Between a steel tooth's end face and the enamelled wire wound round it, a servo motor needs an insulator that also guides the coil. The tooth is 2.5 mm wide from radius 11 to 15.9. Film 0.125 mm thick insulates its flanks and stands 0.8 mm past its end face. That face has two pits, 1 mm across and 0.25 deep, at radii 12.2 and 15.4; the coil builds up 1.35 mm at the inner end and 2 mm at the outer. The stator bore has a radius of 10.2 mm, the housing wall lies at radius 17.1 and a metal web 4.2 mm from the end face, like teeth follow every 30°, and resin later fills the space; with twelve in each motor, 600,000 are needed a year.

Thin insulation in this number calls for injection moulding, in flame-retardant PBT-GF30. The mould parts at the face that lies on the tooth, so everything above it draws one way.

A bridge as wide as the tooth and 1.3 mm high carries the wire. Its upper edges are rounded by 0.5 mm, to spare the enamel. Two pegs, 0.9 mm across and 0.2 long, sit in the pits without touching their bottoms and keep the cap from sliding until the wire ties it down.

The inner flange rises 2.9 mm, which is 1.6 above the bridge, and holds the 1.35 mm build. At the outer end the coil would stand 0.4 mm above a flange of that height, and the resin comes too late to keep the top layer from sliding over it toward the housing wall during winding. The outer flange therefore rises 3.6 mm, which is 0.3 above the coil and 0.6 short of the web. The inner flange is 5.1 mm wide and is cut to radius 10.25, clear of the bore. At the 30° pitch this width leaves 0.3 mm to the next cap. Two caps that lean toward each other as far as their pegs allow take up 0.18 of it, and the rest is for the moulding tolerance. A width of 5.4 mm would leave only 0.01, so the caps could meet and hold the teeth apart. The outer one is 6.4 mm wide, and its corners reach radius 17.0.

CAD program (CadQuery, mm):

```python
"""End cap. The origin is on the motor's axis, level with the tooth's end face, and Y runs out along the tooth. The cap stands along Z on that face, on two pegs. The wire runs over the bridge, between two flanges."""

import cadquery as cq

stator_bore = 20.4
slot_floor = 15.9
tooth_w = 2.5
tooth_root = 11
interlock_d = 1
interlock_h = 0.25
interlock_places = [(0, 12.2), (0, 15.4)]
bobbin_wall, bobbin_inner_w, bobbin_outer_w, bridge_h, bridge_r = 0.8, 5.1, 6.4, 1.3, 0.5  # 0.3 between the inner flanges of neighbouring caps
post_h = 2.9
outer_flange_h = 3.6  # 0.3 above the coil

bridge = (
    cq.Workplane("XY", origin=(0, tooth_root - bobbin_wall / 2, 0))
    .box(tooth_w, slot_floor - tooth_root + bobbin_wall, bridge_h, centered=(True, False, False))
    .edges("|Y and >Z")
    .fillet(bridge_r)
)

inner_flange_y = stator_bore / 2 - 0.1
inner_flange = (
    cq.Workplane("XY", origin=(0, inner_flange_y, 0))
    .box(bobbin_inner_w, tooth_root - inner_flange_y, post_h, centered=(True, False, False))
    .cut(cq.Workplane("XY").circle(stator_bore / 2 + 0.05).extrude(post_h))
)

outer_flange = cq.Workplane("XY", origin=(0, slot_floor, 0)).box(
    bobbin_outer_w, bobbin_wall, outer_flange_h, centered=(True, False, False)
)

pegs = (
    cq.Workplane("XY")
    .pushPoints(interlock_places)
    .circle(interlock_d / 2 - 0.05)
    .extrude(0.05 - interlock_h)
)

result = bridge.union(inner_flange).union(outer_flange).union(pegs)
```
